This is the connector housing on an engine rectifier's lead: six brass tab terminals, pushed in from behind, to meet a harness socket. 50,000 a year, oil mist, up to 90 °C.

Datum for each terminal: the root of its tab, on its back face; forward is toward the socket.
- Tab 6.3 x 0.8 mm, reaching 9.2 forward, of which 8.2 must be free.
- Body 6.8 wide, with a window 2.6 wide and 2.2 long centred 2.6 behind the root.
- Crimp 2.9 high from 6.8 behind; wire grip 4.1 high; end at 13.1.

Tabs lie flat, 8.3 apart in rows of three, rows 7 apart, backs facing. The socket's nose is 25.5 x 15.3 mm. On its latch side are keyways 20 apart for ribs 1.2 x 2, and a latch that hooks 1.8 behind the roots on a catch 5 wide and 1 high.

Plugging in pushes a terminal back with up to 50 N. A terminal must be replaceable.

Each terminal needs a spring catch, and moulding it in saves six parts, so the body is PA6, which is tough enough to flex.

In each cell a lance 9.8 mm long and 1.45 thick points forward from the rear. Its nose rises 0.8 mm into the terminal's window. Passing a terminal strains it 1.5 × 1.45 × 0.8 / 9.8² = 1.8%. At 50 N the nose, 2.3 mm wide, bears 50 / (2.3 × 0.8) = 27 MPa.

Forward travel ends with a rib against the crimp; the terminal's shoulders at the 1 mm front wall back it up. Two ramps guide the tab's edges to its slot.

An opening under each slot lets steel in to form the lance, and later a pick to press it away.

The shroud is 28 x 17.8 mm outside with a 26 x 15.8 mouth, and stands 1.5 mm past the tabs to guard them. Walls are about 1 mm, drafted 0.5° from a parting line at the step.

The model, in build123d:

```python
"""Plug body."""

from collections import namedtuple
from math import radians, tan
from build123d import *

AMPS_RMS = 22.5
Lead = namedtuple("Lead", "net colour amps pin_y column row")
FRONT_PINS, BACK_PINS = -26.9, -22.4
WIRES = [Lead("GND", "black", AMPS_RMS, FRONT_PINS, 1, -1), Lead("AC1", "brown", AMPS_RMS, BACK_PINS, -1, 1),
         Lead("KEY", "white", 0.02, FRONT_PINS, -1, -1), Lead("AC2", "brown", AMPS_RMS, BACK_PINS, 1, 1),
         Lead("BAT", "red", AMPS_RMS, FRONT_PINS, 0, -1), Lead("LAMP", "blue", 0.2, BACK_PINS, 0, 1)]
BRASS_T = 0.8
BLADE_W = 6.3
BODY_W = 6.8
WINDOW_L = 2.2
WINDOW_Y = -2.6
Barrel = namedtuple("Barrel", "y length flat radius")
STRANDS = Barrel(-6.8, 3.5, 1.2, 0.65)
GRIP = Barrel(-11.1, 2, 0.6, 1.25)
PLUG_WALL, PLUG_DRAFT, PLUG_R, PLAY = 1, 0.5, 1, 0.1
COLUMN_PITCH, ROW_PITCH = 8.3, 7
SHROUD_W, SHROUD_H, SHROUD_L = 28, 17.8, 12.5
REAR_W, REAR_H, REAR_L, STEP_Y = 25.6, 16.8, 11.5, -1.8
LANCE_W, LANCE_T, LANCE_L, TONGUE_L, TONGUE_T, PICK_T = 5, 1.5, 9.8, 1.5, 0.5, 0.9
NOSE_W, NOSE_L, NOSE_FLAT, LATCH_PLAY = 2.3, 1.9, 0.4, 0.2
RAIL_W, RAIL_L, STOP_W, STOP_Z, ENTRY = 0.9, 4.2, 1.5, 2.1, 0.25
CATCH_W, CATCH_L, CATCH_H, KEY_W, KEY_H, KEY_PITCH = 5, 4, 1, 1.2, 2, 20
STANDING = (Align.CENTER, Align.CENTER, Align.MIN)
BACK_Z, CELL_W = (ROW_PITCH - BRASS_T) / 2, BODY_W + 2 * PLAY
CELLS = [Pos(wire.column * COLUMN_PITCH, 0, wire.row * BACK_Z) * Rot(0, 0 if wire.row > 0 else 180, 0) for wire in WIRES]
FLOOR_Z, ROOF_Z = PLUG_WALL / 2 - BACK_Z, REAR_H / 2 - PLUG_WALL - BACK_Z
MOUTH_Y, REAR_Y, NOSE_Y = STEP_Y + SHROUD_L, STEP_Y - REAR_L, WINDOW_Y + WINDOW_L / 2 - LATCH_PLAY
LANCE_BACK = [(NOSE_Y, -PLAY), (NOSE_Y, -LANCE_T - PLAY / 2), (NOSE_Y - LANCE_L, -LANCE_T - 1.5 * PLAY),
              (NOSE_Y - LANCE_L, FLOOR_Z + PLAY), (0, FLOOR_Z)]


def facing(y, way):
    """A sketch plane across the plug that looks toward its mouth (1) or its wires (-1)."""
    return Plane((0, y, 0), x_dir=(-way, 0, 0), z_dir=(0, way, 0))


def cell_rib(width, *outline):
    """A side outline in a cell, drafted toward the rear."""
    with BuildPart() as rib:
        with BuildSketch(Plane.YZ):
            Polygon(*outline, align=None)
        extrude(amount=width, both=True)
        with BuildSketch(facing(0, -1)):
            Rectangle(width, REAR_H)
        extrude(amount=-REAR_Y, taper=PLUG_DRAFT, mode=Mode.INTERSECT)
    return rib.part


def plug_cell():
    """The room for one terminal"""
    flare, slot_z = -REAR_Y * tan(radians(PLUG_DRAFT)), BRASS_T + PLAY
    low, high, stop_y = FLOOR_Z - PLUG_WALL, ROOF_Z + PLUG_WALL, STRANDS.y + PLAY
    # The lance's nose springs into the terminal's window; a pick under the tab wedges its tongue away
    lance = cell_rib(LANCE_W, (REAR_Y, -PLAY - ENTRY), (NOSE_Y - LANCE_L, -2 * PLAY), *LANCE_BACK, (0, low), (REAR_Y, low))
    nose = cell_rib(NOSE_W, (NOSE_Y - NOSE_L, -2 * PLAY), (NOSE_Y - NOSE_FLAT, BRASS_T), (NOSE_Y, BRASS_T), (NOSE_Y, -2 * PLAY))
    tongue = cell_rib(NOSE_W, (NOSE_Y, -PLAY), (NOSE_Y + TONGUE_L, -PICK_T), (NOSE_Y + TONGUE_L, -PICK_T - TONGUE_T), (NOSE_Y, -LANCE_T))
    # Two ramps lead the tab's edges down to its slot and hold it on the lance; a rib stops the barrel
    rail = cell_rib(2 * RAIL_W, (0, slot_z), (-RAIL_L, slot_z + PLAY / 2), (REAR_Y, ROOF_Z + ENTRY + flare), (REAR_Y, high), (0, high))
    stop = cell_rib(STOP_W, (0, STOP_Z), (stop_y, STOP_Z + PLAY), (stop_y, high), (0, high))
    with BuildPart() as cell:
        with BuildSketch(facing(REAR_Y, 1)):
            with Locations((0, (FLOOR_Z + ROOF_Z) / 2)):
                RectangleRounded(CELL_W + 2 * flare, ROOF_Z - FLOOR_Z + 2 * flare, PLUG_R / 2)
        extrude(amount=-REAR_Y, taper=PLUG_DRAFT)
        # A lead-in for the barrels
        with BuildSketch(Plane.YZ):
            with Locations((REAR_Y, ROOF_Z - PLUG_R / 2)):
                Polygon((0, 0), (GRIP.length, 0), (0, PLUG_R / 2 + ENTRY + flare), align=None)
        extrude(amount=(CELL_W - RAIL_W) / 2, both=True)
        add([lance, nose, tongue, stop], mode=Mode.SUBTRACT)
        with GridLocations(CELL_W, 0, 2, 1):
            add(rail, mode=Mode.SUBTRACT)
    return cell.part


cell = plug_cell()
with BuildPart() as plug:
    with BuildSketch(facing(STEP_Y, 1)):
        RectangleRounded(SHROUD_W, SHROUD_H, PLUG_R)
    extrude(amount=SHROUD_L, taper=PLUG_DRAFT)
    with BuildSketch(facing(STEP_Y, -1)):
        RectangleRounded(REAR_W, REAR_H, PLUG_R)
    extrude(amount=REAR_L, taper=PLUG_DRAFT)
    # The shroud's well, with two ribs that key the mate
    with BuildSketch(facing(MOUTH_Y, -1)):
        RectangleRounded(SHROUD_W - 2 * PLUG_WALL, SHROUD_H - 2 * PLUG_WALL, PLUG_R / 2)
        with Locations((0, PLUG_WALL - SHROUD_H / 2)), GridLocations(KEY_PITCH, 0, 2, 1):
            Rectangle(KEY_W, 2 * KEY_H, mode=Mode.SUBTRACT)
    extrude(amount=MOUTH_Y - PLUG_WALL, taper=PLUG_DRAFT, mode=Mode.SUBTRACT)
    # Cells, each with a slot for the tab and a window for the steel that forms the lance
    with Locations(CELLS):
        add(cell, mode=Mode.SUBTRACT)
        with Locations((0, PLUG_WALL / 2, -PLAY)):
            Box(BLADE_W + 2 * PLAY, PLUG_WALL, BRASS_T + 2 * PLAY, align=STANDING, mode=Mode.SUBTRACT)
        with Locations((0, PLUG_WALL / 2, FLOOR_Z)):
            Box(LANCE_W, PLUG_WALL, -FLOOR_Z, align=STANDING, mode=Mode.SUBTRACT)
    # The catch for the mate's latch lies underneath
    with BuildSketch(Plane.YZ):
        with Locations((STEP_Y, -SHROUD_H / 2)):
            Polygon((0, -CATCH_H), (CATCH_L / 4, -CATCH_H), (CATCH_L, PLAY), (0, PLAY), align=None)
    extrude(amount=CATCH_W / 2, both=True)

result = plug.part
```
